In an extruder's cabinet, 230 V controllers sit above water valves at 6 bar, and this divider must keep a leak below away from them. Measured from the left end panel and from the rear face of the socket wall, it spans 955 to a splash sheet, on whose top edge it rests, and 206 to a removable rear panel 2 thick; posts 40 square stand against that panel from 0 to 40 and from 696 to 736, and the second comes away with it. The doorway runs from 68 to 688; the shut door's inside is 222 back, has tubes up to 72 and from 684, and should press a foam strip 15 × 6 down to 4. Eleven 24 V cables rise through grommets for 12 mm holes: nine from 48 at a pitch of 85 and one at 804, all 68 back, and one at 938, 27 back. We build 12 a year.

The difficult edge is the one at the door, because a sheet that stopped at the rear panel would leave the doorway open between wet and dry. So a tongue 600 wide reaches through the doorway to 222 − 4 = 218, where the foam closes the rest. Its end is bent down by 18; below the bend's 3 mm outer radius that leaves 15 flat for the strip.

The tongue is 10 narrower than the doorway on each side, so the rear panel comes off over it. That alone would leave a gap of 6 beside each of the door's tubes, 16 deep from the rear panel's inside to the door, and a jet at 6 bar could pass through it and wet the 230 V controllers. So a block of closed-cell foam, 32 wide, 38 deep and 20 high, is glued under the tongue at each side and against the strip's end. It reaches 12 past the tongue, which fills the doorway's 10, and stands 2 past the door's inside. It is cut out 20 × 7.5 round the tongue's bent end and 4 × 10 for the tube, which leaves 8 for the gap of 6. Panel, tube and shut door thus each press it by 2, so the gap stays closed if the door hangs 1 out of place, and the foam yields when the panel comes off.

Both post notches have 0.5 of play and open to the rear, which lets the second post leave with the panel. Spray could pass these slots too, and the joint where the sheet's rear edge only butts on the panel, so all are filled with silicone once the panel is on. It is cut along the panel and round the second post before they come off.

It is 304 sheet, 1.5 thick, laser-cut with one bend, and welded to the socket wall, end panel and splash sheet. The eleven cable holes are 12 across for their grommets.

The part in CadQuery (millimetres):

```python
"""Partition. The wet bay's roof. The 230 V controllers lie above it; its tongue reaches into the doorway and carries the seal against the door.

x runs from the left end panel's outer face, 2 before the brief's datum; y from the cabinet's front, 512 before the socket wall's rear face; z is up from the sheet's top.
"""

import cadquery as cq

LENGTH = 2400
DEPTH = 720
BULKHEAD_X, WALL_Y = 955, 510  # right end of the cabinet's low left part; front face of the socket wall
SKIN, THIN = 2, 1.5  # sheet of the cabinet; of doors, guards and hoods
TUBE = 40
HALF = TUBE / 2
REAR_Y = DEPTH - SKIN - HALF
POST_X = (SKIN + HALF, BULKHEAD_X + SKIN + HALF, 1686, LENGTH - SKIN - HALF)
DOOR_X = (380, 1331, 2032)
OPENING_W = 620
DOOR_LAP = 20
DOOR_GAP = 14
DOOR_W = OPENING_W + 2 * DOOR_LAP
HINGE_X = -DOOR_W / 2 - 8
HINGE_POST_X = DOOR_X[0] - HINGE_X
SOCKET_X = 50
SOCKET_PITCH = 85
ZONES = 9
MANIFOLD_X = (20, 860)
GALLERY_Y = 27
SPLASH_X = POST_X[1] - HALF - THIN
KERB_H = 18
PARTITION_SEAL = (OPENING_W - 20, 15, 6)
KERB_Y = DEPTH + DOOR_GAP - 4
LEAD_HOLE = 12
PUMP_LEAD_X = 806
ZONE_LANES = (548, 564, 580)
PARTITION_LEADS = [*[(SOCKET_X + SOCKET_PITCH * k, ZONE_LANES[2]) for k in range(ZONES)], (PUMP_LEAD_X, ZONE_LANES[2]), (MANIFOLD_X[1] + 80, WALL_Y + SKIN + GALLERY_Y)]  # 24 V only


def block(x0, x1, y0, y1, z0, z1):
    return cq.Workplane("XY", origin=(x0, y0, z0)).box(x1 - x0, y1 - y0, z1 - z0, centered=False)


back, posts, tongue = DEPTH - SKIN, REAR_Y - HALF - 0.5, PARTITION_SEAL[0] / 2

part = block(SKIN, SPLASH_X + THIN, WALL_Y + SKIN, back, -THIN, 0)
for x in (POST_X[0], HINGE_POST_X):  # silicone fills the play round the posts
    part = part.cut(block(x - HALF - 0.5, x + HALF + 0.5, posts, back, -THIN, 0))

# The section of a bent sheet; inside radius one thickness. A foam block glued on at each end, 32 x 38 x 20, closes the doorway beside it.
kerb = (
    cq.Workplane("YZ", origin=(DOOR_X[0] - tongue, 0, 0))
    .moveTo(back, 0)
    .lineTo(KERB_Y - 2 * THIN, 0)
    .tangentArcPoint((KERB_Y, -2 * THIN), relative=False)
    .lineTo(KERB_Y, -KERB_H)
    .lineTo(KERB_Y - THIN, -KERB_H)
    .lineTo(KERB_Y - THIN, -2 * THIN)
    .tangentArcPoint((KERB_Y - 2 * THIN, -THIN), relative=False)
    .lineTo(back, -THIN)
    .close()
    .extrude(2 * tongue)
)
leads = cq.Workplane("XY").pushPoints(PARTITION_LEADS).circle(LEAD_HOLE / 2).extrude(-THIN)

result = part.union(kerb).cut(leads)
```
